This is the pressure tube of a pulling cylinder that relieves a robot's shoulder. Nitrogen-backed oil stands on the rod side at up to 125 bar; the other side is vented.

From the rear seat, along the axis:
- Rear: a seat for 100 mm, 5 mm deep, in the pivot's plate. Four M10 screws come through the plate on an 83 mm circle.
- Front: the same seat and screws in the oil manifold, whose floor is 315 mm from the rear one. An O-ring of 64 × 2 seals this joint.
- Inside: a piston for a 63 mm bore, 52 mm long, with a polyurethane lip seal. It travels 237 mm, many times an hour.
- The pull of 26.2 kN passes through both ends.
- 1,500 a year. Weld spatter outside.

A thin tube would hold the pressure, but the end screws need metal. With 100 mm outside and 63 inside, the wall is 18.5 mm, and the M10 threads fit into the end faces. That saves tie rods and welded flanges.

The weakest section runs through two opposite threads at the O-ring's recess, where 6 mm of wall remains: 12.5 MPa × 34 / 6 = 71 MPa. S355 has a wide margin. It is bought as drawn tube, turned at the ends, tapped, and honed inside for the lip seal.

The tube is 315 mm long. Each end is 99.9 mm across for 8 mm, so that it enters its seat freely. At the front the bore opens to 68 mm for a depth of 1.5, which takes the O-ring. Four threads, 24 mm deep, stand in each end.

CAD program (FreeCAD, mm):

```python
"""Cylinder barrel. z = 0 is the rear pivot's centre: the rear seat's floor is at z = 80, and z rises toward the manifold."""

import math
import FreeCAD as App
import Part
from FreeCAD import Vector

LEAD = 0.5
RECESS = (5.4, 1.5)
PITCH = {3: 0.5, 4: 0.7, 5: 0.8, 6: 1, 8: 1.25, 10: 1.5, 12: 1.75, 16: 2, 20: 2.5, 24: 3}
DRILL_POINT = 140
BARREL, BARREL_D, BARREL_BORE, BARREL_SCREWS = (80, 395), 100, 63, (83, 4, 10)  # screws: circle, count, screw


def polar(r, angle):
    return r * math.cos(math.radians(angle)), r * math.sin(math.radians(angle))


def circle_of(ring):
    """A bolt ring's spots, half a step off the x axis."""
    circle, count, screw = ring
    return [polar(circle / 2, (k + 0.5) * 360 / count) for k in range(count)]


def tap_drill(d, depth):
    """Diameter and depth of the hole under a thread."""
    return round(d - PITCH[d], 2), depth + 3 * PITCH[d]


def revolved(outline):
    """A solid about z from (diameter, z) corners."""
    points = [Vector(d / 2, 0, z) for d, z in outline]
    face = Part.Face(Part.makePolygon(points + points[:1]))
    return Part.makeSolid(face.revolve(Vector(0, 0, 0), Vector(0, 0, 1), 360))


def drill_outline(d, depth, angle=DRILL_POINT):
    return [(d, -depth), (0, -depth - d / 2 / math.tan(math.radians(angle / 2)))]


def stepped(start, *steps, bore=False):
    """The corners of steps (diameter, to z), with a lead-in on every edge that stands out."""
    side, out = -1 if bore else 1, []
    for k, (d, end) in enumerate(steps):
        proud = [j not in range(len(steps)) or side * (d - steps[j][0]) > 3 * LEAD for j in (k - 1, k + 1)]
        out += [(d - side * 2 * LEAD, start), (d, start + LEAD)] if proud[0] else [(d, start)]
        out += [(d, end - LEAD), (d - side * 2 * LEAD, end)] if proud[1] else [(d, end)]
        start = end
    return out


def tap(d, depth):
    """The cutter of a tapped hole that goes down from z = 0."""
    drill, drilled = tap_drill(d, depth)
    return revolved([(0, 1), (d, 1), (d, -depth), (drill, -depth), *drill_outline(drill, drilled)])


outside = stepped(BARREL[0], (BARREL_D - 0.1, BARREL[0] + 8), (BARREL_D, BARREL[1] - 8), (BARREL_D - 0.1, BARREL[1]))
bore = stepped(BARREL[0], (BARREL_BORE, BARREL[1] - RECESS[1]), (68, BARREL[1]), bore=True)
barrel_tube = revolved(outside + bore[::-1])

top_tap = tap(BARREL_SCREWS[2], 24)
rear_tap = top_tap.rotated(Vector(0, 0, 0), Vector(1, 0, 0), 180)
barrel_taps = []
for x, y in circle_of(BARREL_SCREWS):
    barrel_taps.append(rear_tap.translated(Vector(x, y, BARREL[0])))
    barrel_taps.append(top_tap.translated(Vector(x, y, BARREL[1])))

result = barrel_tube.cut(barrel_taps)
Part.show(result)
```
